Inside a stack lift, a travelling nut has to raise four columns together. Design the piece between them. Datum: its top face and the screw axis.

The columns stand on the top face at (±43, ±43). They are 30 thick, with spigots 21.98 across and 5 long, and take M12 screws from below. The nut comes from underneath: a 60 body reaching 19 above a 92 flange, with four M6 screws on a 76 circle, on the axes. A limit tab hangs below on two M6 screws at (-60, ±10).

The piece rises into a deck opening 168 square. Its top face is also the upper stop.

It lifts 3.9 kN; running into the stop can bring 16 kN. Grease and metal dust are about. We need 30 a year.

The columns must stay parallel, so their seats and the nut's bore are machined together in a steel plate. I choose S235, 140 square and 20 thick, zinc-plated. It passes the deck opening with 14 each side.

The nut's flange lies underneath and pushes the plate up, so its four screws carry none of the weight. They do keep it from turning with the screw: at 3.9 kN a Tr40 x 7 thread of 33% efficiency drags it round with 13 N m, about 90 N on each. The thickness of 20 keeps the 19 nut body 1 below the top face, and the plate, not the nut, meets the stop.

Each column sits in a 22 seat, 5.5 deep, so its shoulder rests on the face before the spigot bottoms. A 13.5 hole continues for the M12 screw. The seats are plugged during plating, since 0.01 of zinc on their walls would take up all of the spigots' 0.02 play.

Bending is small. Each column brings 975 N about 15 outside the flange's edge: 14 N m on a strip roughly 40 wide, or 5 MPa.

The M6 holes for nut and tab are tapped right through.

The model, in build123d:

```python
"""Crosshead. Its underside lies on z = 0; the brief's datum, its top face, is at z = 20."""

import math
from build123d import *

UP = (0, 0, 1)
DOWN = (0, 0, -1)
RIGHT = (1, 0, 0)
BACK = (0, 1, 0)
SIDES = (-1, 1)
HANGING = (Align.CENTER, Align.CENTER, Align.MAX)


def at(x=0, y=0, z=0, axis=UP, x_dir=None):
    """A place whose z points along axis. A hole or screw there runs against the axis."""
    return Location(Plane((x, y, z), x_dir or (BACK if axis[0] else RIGHT), axis))


def corners(dx, dy):
    return [(sx * dx / 2, sy * dy / 2) for sx in SIDES for sy in SIDES]


def on_circle(d, start=45):
    return [(d / 2 * math.cos(math.radians(start + a)), d / 2 * math.sin(math.radians(start + a))) for a in range(0, 360, 90)]


def on_face(points, z, axis=UP):
    return [at(x, y, z, axis) for x, y in points]


CLEARANCE = {4: 4.5, 5: 5.5, 6: 6.6, 8: 9, 10: 11, 12: 13.5, 16: 17.5}
LEAD_IN = 0.5
COLUMNS = corners(86, 86)
SPIGOT_D = 22
SPIGOT_L = 5
CROSSHEAD_W = 140
CROSSHEAD_T = 20
CROSSHEAD_R = 20
NUT_D = 60
NUT_BOLTS = on_circle(76, 0)
FLAG_BOLTS = [(-60, -10), (-60, 10)]


def drill(places, d, depth):
    with Locations(*places):
        Cylinder(d / 2, depth, align=HANGING, mode=Mode.SUBTRACT)


def clear(places, size, depth):
    drill(places, CLEARANCE[size], depth)


def seat(places, d, depth):
    """A fitted bore with a lead-in."""
    drill(places, d, depth)
    with Locations(*places):
        Cone(d / 2, d / 2 + LEAD_IN, LEAD_IN, align=HANGING, mode=Mode.SUBTRACT)


def rectangle(w, h, r=0, centre=(0, 0)):
    with BuildSketch() as sketch:
        with Locations(centre):
            RectangleRounded(w, h, r) if r else Rectangle(w, h)
    return sketch.sketch


with BuildPart() as crosshead:
    extrude(rectangle(CROSSHEAD_W, CROSSHEAD_W, CROSSHEAD_R), CROSSHEAD_T)
    seat([at(0, 0, 0, DOWN)], NUT_D, CROSSHEAD_T)
    seat(on_face(COLUMNS, CROSSHEAD_T), SPIGOT_D, SPIGOT_L + LEAD_IN)
    clear(on_face(COLUMNS, CROSSHEAD_T), 12, CROSSHEAD_T)
    drill(on_face(NUT_BOLTS + FLAG_BOLTS, CROSSHEAD_T), 6, CROSSHEAD_T)

result = crosshead.part
```
